The front wheel of each crawler track is carried by a sliding fork, and this is one of its two sides. With the wheel's axis and middle plane as datums, the shaft's ends are 31.85 mm in diameter, have an upright 8.5 mm cross hole 73 mm from the middle plane, and push rearward with up to 33 kN each; a cross plate, to which the arm is joined, begins 215 mm behind the axis. The arm slides lengthwise between two greased guides 81 mm apart, centred 6 mm above the axis, in the space between a collar at 64.5 mm and a frame wall at 82 mm from the middle plane, with stops 75 mm ahead of the axis that it may reach only after 20 mm of forward travel. The complete wheel is fitted last, from the front, and must stay in when the track is off; 480 arms a year.

Since the wheel goes in last and the load always pushes rearward, the arm has an open slot instead of a bored eye. The slot is 32 mm wide, with a round end on the wheel's axis and 2 mm chamfers at its mouth. The shaft presses on that end with 33,000 / (31.85 x 16) = 65 MPa, which S355 carries without a bush.

The arm is sawn from bright flat bar, 80 x 16 mm, and the slot is milled. Bar of that height leaves 1 mm of play in the guides, and behind the slot the push and its 6 mm offset together give only 37 MPa. The nose ends 55 mm ahead of the axis, 20 mm short of the stops.

An 8 mm hole is drilled from top and bottom through the slot's end. A spring pin through it and the shaft holds the wheel when no track does.

The part in CadQuery (millimetres):

```python
"""Yoke arm. The track holds the idler's shaft in the end of the slot.

x runs rearward from the wheel's axis, y up from the guides' middle, 6 above that axis, and z across from a side face.
The arm stands 65 to 81 from the wheel's middle plane.
"""

import cadquery as cq

IDLER_Y = -772
FRAME_FRONT = -847
WEAR_TAKE_UP = 20
TENSIONER_RISE = 6  # of the guides' middle above the wheel's axis
ARM_T = 16
ARM_H = 80
ARM_NOSE = IDLER_Y - FRAME_FRONT - WEAR_TAKE_UP
ARM_REACH = 215
FORK_LEAD_IN = 2
COLLAR_BORE = 32
ARM_HOLE_D = 8

arm = (
    cq.Workplane("XY", origin=(-ARM_NOSE, 0, 0))
    .box(ARM_NOSE + ARM_REACH, ARM_H, ARM_T, centered=(False, True, False))
    .moveTo(0, -TENSIONER_RISE)
    .slot2D(2 * ARM_NOSE + COLLAR_BORE, COLLAR_BORE)
    .cutThruAll()
)

# lead-in at the mouth of the slot
arm = arm.edges("|Z").edges("<X").edges("not(<Y or >Y)").chamfer(FORK_LEAD_IN)

# holes from the top and bottom edges into the slot
arm = arm.faces(">Y").workplane(origin=(0, 0, ARM_T / 2)).hole(ARM_HOLE_D)

result = arm
```
